- The fixed part of a drone motor: it holds stator and bearings, and stands on an arm.
- Datum: the arm's upper face, on the motor's axis.
- Four M3 screws on a 19 mm circle reach 3 mm up from the arm.
- Stator: bore 14 mm, from z = 8.5 to 23.5. Its coils hang down to z = 5.6, and no screw may touch them.
- Two 685 bearings, 5 x 11 x 5 mm, fill z = 2.5 to 7.5 and 18.5 to 23.5. Lift pulls the lower one up; a preload pushes the upper one down.
- Three leads and cooling air must pass beneath the stator.
- Loads: 40 N lift, 0.62 N m peak torque.
- Hot coils, outdoor air.
- 48,000 a year.

Both bearing seats must share one axis, which makes this a turned part. It is 6061-T6, light and a good path for the stator's heat, and is anodised after milling, with the bearing seats masked: a layer of 0.01 mm would narrow them by as much.

A 29 mm foot, 3.5 mm thick, takes the screws in through threads, and their ends stay inside it, away from the coils. Above it a 15.5 mm shoulder carries the stator, which is bonded on a tube of 13.96 mm. Peak torque puts 0.62 / 0.007 = 89 N on about 660 mm² of bond, only 0.13 MPa.

The seats are 10.99 mm, a light press for the outer rings. When the base is 80 K warmer, aluminium outgrows steel by 11 x 80 x 0.000011 = 0.01 mm and the press is lost, so the rings are also set in retaining compound. Between them the bore narrows to 9.5 mm, so each bearing is pushed against a shoulder by its own load. Small undercuts let the rings' corners seat fully.

Four scallops of 6 mm radius leave legs around the screws, and let air and leads through.

CAD program (build123d, mm):

```python
"""Motor base."""

import math
from build123d import *

MOTOR_PCD = 19
STATOR_HIGH = 15
STATOR_Z = 8.5
STATOR_TOP = STATOR_Z + STATOR_HIGH
GLUE = 0.02
BEARING_D = 11
BEARING_WIDE = 5
BEARING_SEAT = BEARING_D - 0.01
SEAT_RELIEF = (0.15, 0.8)  # deep and wide, so that a bearing's corner reaches its shoulder
BEARING_Z = (2.5, STATOR_TOP - BEARING_WIDE)
BASE_D, BASE_THICK, BASE_SHOULDER, BASE_TUBE, BASE_BORE = 29, 3.5, 15.5, 14, 9.5
BASE_SCALLOP, BASE_SCALLOP_AT = 6, 15
LEAD_IN = 0.3
ROOT_R = 0.4
UP = (Align.CENTER, Align.CENTER, Align.MIN)


def rounded(corners, radius=0):
    """A face through corners (x, y) or (x, y, radius)."""
    spots, arcs = [Vector(c[0], c[1]) for c in corners], []
    for k, corner in enumerate(corners):
        r, at = corner[2] if len(corner) > 2 else radius, spots[k]
        back, on = (spots[k - 1] - at).normalized(), (spots[(k + 1) % len(spots)] - at).normalized()
        half = math.acos(back.dot(on)) / 2
        arcs.append((at + back * (r / math.tan(half)), at + (back + on).normalized() * (r / math.sin(half) - r), at + on * (r / math.tan(half))))
    edges = []
    for before, arc in zip(arcs[-1:] + arcs, arcs):
        if (arc[0] - before[2]).length > 1e-6:
            edges.append(Edge.make_line(before[2], arc[0]))
        if (arc[2] - arc[0]).length > 1e-6:
            edges.append(Edge.make_three_point_arc(*arc))
    face = Face(Wire(edges))
    return face if face.normal_at().Z > 0 else -face


def polar(radius, angle):
    return radius * math.cos(math.radians(angle)), radius * math.sin(math.radians(angle))


def turned(profile):
    """A half section through (radius, z), ready to revolve about z."""
    return Plane.XZ * rounded(profile)


FOOT_SPOTS = [polar(MOTOR_PCD / 2, 45 + 90 * k) for k in range(4)]

foot, shoulder, tube, seat, bore, c = BASE_D / 2, BASE_SHOULDER / 2, BASE_TUBE / 2 - GLUE, BEARING_SEAT / 2, BASE_BORE / 2, LEAD_IN
low, high, relief, wide = BEARING_Z[0] + BEARING_WIDE, BEARING_Z[1], seat + SEAT_RELIEF[0], SEAT_RELIEF[1]
with BuildPart() as base:
    revolve(turned([(seat + c, 0), (foot, 0), (foot, BASE_THICK), (shoulder, BASE_THICK, ROOT_R), (shoulder, STATOR_Z), (tube, STATOR_Z), (tube, STATOR_TOP - c),
                    (tube - c, STATOR_TOP), (seat + c, STATOR_TOP), (seat, STATOR_TOP - c), (seat, high + wide), (relief, high + wide), (relief, high), (bore, high),
                    (bore, low), (relief, low), (relief, low - wide), (seat, low - wide), (seat, c)]), Axis.Z)
    with PolarLocations(BASE_SCALLOP_AT, 4):  # air and the three leads pass between the legs
        Hole(BASE_SCALLOP)
    with Locations(*FOOT_SPOTS):
        Cylinder(1.5, BASE_THICK + 1, align=UP, mode=Mode.SUBTRACT)

result = base.part
```
